A racing drone's video antenna needs a mount on one of the frame's rear posts. Sizes are in mm from that post's axis.

- The post is 5 mm across. The mount slides on from above before the top deck is fitted, and needs no tools.
- The antenna is a stiff rod, 3.5 mm across and 37 mm long, weighing 1.5 g. It lies level and points backward, turned 20° toward the craft's centreline. Its last 26 mm are the dipole. A 1.1 mm coaxial lead leaves its front end and ends in an angled MMCX plug, 3.4 mm wide.
- It must keep its direction through hard flying, give way in a crash and push back into place by hand.
- It can be replaced without removing the mount.
- The mount must not disturb a 5.8 GHz signal.
- Toward the front, free room ends 8 mm from the post's axis, at a capacitor.
- Yearly quantity: 1,000.

Both joints work by grip, so the piece is moulded in TPU, which stretches over the post and the rod and doesn't screen the signal. Each bore is 0.3 mm under its partner: 4.7 mm for the post and 3.2 mm for the antenna.

The body is an 8.8 mm round eye, 7 mm tall, with about 2 mm of wall. A 6.5 mm sleeve crosses beside it at right angles, 5.5 mm from the post's axis. That spacing leaves about 1.5 mm of material between the two bores. The sleeve is 8.8 mm long, enough to hold the rod's direction while the rest stays free to bend. It grips the rod at its front end and stops 2 mm short of the dipole.

The 20° comes from turning the holder on the post, so the mould needs no angled bore. Turning it also lets the antenna be replaced, as the angled plug won't pass the 3.2 mm bore. With the lead unplugged, the holder is turned by hand until the rod points out to the side and the sleeve lies behind the post. The rod then slides out lead end first, and the new one goes in tip first. The mould parts through the post's eye, with 1° of draft both ways. Its core carries the pin for the antenna, and one side pin forms the eye.

CAD program (CadQuery, mm):

```python
"""Antenna holder. Origin on the standoff's axis; the sleeve for the antenna lies along y."""

import math
import cadquery as cq

POST_D = 5
EYE_D = 8.8
EYE_GRIP = 0.3
BRACKET_DRAFT = 1
ANTENNA_D = 3.5
HOLDER_H = 7
HOLDER_REACH = 5.5
HOLDER_SLEEVE_D = 6.5

rim, half, lean = EYE_D / 2, HOLDER_H / 2, EYE_D / 2 * math.tan(math.radians(BRACKET_DRAFT))

eye = cq.Workplane("XY").circle(rim).extrude(half, both=True)
roof = (
    cq.Workplane("YZ")
    .polyline([(-rim, lean - half), (0, -half), (rim, lean - half), (rim, half - lean), (0, half), (-rim, half - lean)])
    .close()
    .extrude(EYE_D, both=True)
)
sleeve = (
    cq.Workplane("XZ")
    .center(HOLDER_REACH, 0)
    .circle(HOLDER_SLEEVE_D / 2)
    .extrude(rim, both=True, taper=BRACKET_DRAFT)
)
post_hole = cq.Workplane("XY").circle((POST_D - EYE_GRIP) / 2).extrude(HOLDER_H, both=True)
antenna_hole = (
    cq.Workplane("XZ")
    .center(HOLDER_REACH, 0)
    .circle((ANTENNA_D - EYE_GRIP) / 2)
    .extrude(EYE_D, both=True)
)

result = eye.intersect(roof).union(sleeve).cut(post_hole).cut(antenna_hole)
```
